Inside a solar connector's tubular socket, a spring part must bridge the gap to the pin that slides in. Positions run from the rear of its room toward the pin's entry.

- Room: a bore 4.7 mm across and 9.7 mm long, closed at each end by an inward ledge 0.25 mm high. The part goes in before the ledge at the entry is formed.
- Pin: 4.0 mm across. When home, its tapered tip lies at 4.0 mm and its full diameter starts at 5.2 mm.
- Current: 15 A, shared by several points so that one poor point doesn't matter.
- The pin must slide in without catching, and the contact force must last through years outdoors at -20 to 40 °C.

The yearly number is 200,000.

Current and spring force meet in one thin part, so I use beryllium copper, 0.2 mm thick and tinned. Six louvres, each 1.1 mm wide, share the 15 A at about 2.5 A apiece.

The louvres start from a 2 mm ring at the rear and run toward the entry. They bow inward to about 3.65 mm across, so a 4.0 mm pin lifts each by some 0.17 mm. The crest lies about 7 mm from the rear, well onto the pin's full diameter. From there the tips rise outward until the bore props them. That gives the pin a gentle ramp and makes each louvre a beam held at both ends, stiffer than a free finger. I estimate about 3 N each, to be tested.

The band is stamped as a flat comb, its louvres are bowed in the die, and the ring is closed afterwards. Its seam stays open. The ring's rounded corners rest in the 4.7 mm bore.

CAD program (CadQuery, mm):

```python
"""Contact band. y = 0 is the back of its ring; the louvres run toward -Y."""

from math import cos, radians, sin, tan
import cadquery as cq

SOCKET_D = 5.4
SOCKET_T = 0.35
LOUVRES = 6
LOUVRE_W = 1.1
LOUVRE_R = 1
BAND_T = 0.2
BAND_RING_L = 2
LOUVRE_LEGS = [(BAND_RING_L + 0.2, 2), (4.9, -8), (2.4, 0)]
BAND_R = SOCKET_D / 2 - SOCKET_T - LOUVRE_W  # the ring's corners, outside
BAND_FLAT = BAND_R + LOUVRE_W / 2 / tan(radians(180 / LOUVRES))  # and its flats, from the axis


def folded(start, legs, radius, thickness, width):
    """A strip that runs forward from start (y, z), on its outer face, through its legs."""
    lengths = [length for length, _ in legs]
    turns = [turn for _, turn in legs]
    back = list(zip(lengths[::-1], [-turn for turn in turns[-2::-1]] + [0]))
    strip = cq.Workplane("YZ").moveTo(*start)
    heading = 180
    for side in (legs, back):  # out along the outer face, home along the inner one
        for length, turn in side:
            strip = strip.polarLine(length, heading)
            if turn:
                r = radius + thickness if turn > 0 else radius
                chord = 2 * r * sin(radians(abs(turn) / 2))
                angle = radians(heading + turn / 2)
                strip = strip.tangentArcPoint((chord * cos(angle), chord * sin(angle)))
            heading += turn
        strip = strip.polarLine(thickness, heading + 90)
        heading += 180
    return strip.close().extrude(width / 2, both=True)


def hexagon(offset):
    """The ring's hexagon, grown by offset with round corners."""
    return cq.Workplane("XZ").polygon(LOUVRES, 2 * LOUVRE_W).offset2D(offset).extrude(BAND_RING_L)


louvre = folded((0, BAND_FLAT), LOUVRE_LEGS, LOUVRE_R, BAND_T, LOUVRE_W)

# the ring; one corner is left out as its seam
seam_l = 2 * BAND_R
seam_h = seam_l * tan(radians(180 / LOUVRES))
seam = (
    cq.Workplane("XZ")
    .polyline([(LOUVRE_W, 0), (LOUVRE_W + seam_l, -seam_h), (LOUVRE_W + seam_l, seam_h)])
    .close()
    .extrude(BAND_RING_L)
)
band = hexagon(BAND_R).cut(hexagon(BAND_R - BAND_T)).cut(seam)

for k in range(LOUVRES):
    band = band.union(louvre.rotate((0, 0, 0), (0, 1, 0), k * 360 / LOUVRES))

result = band
```
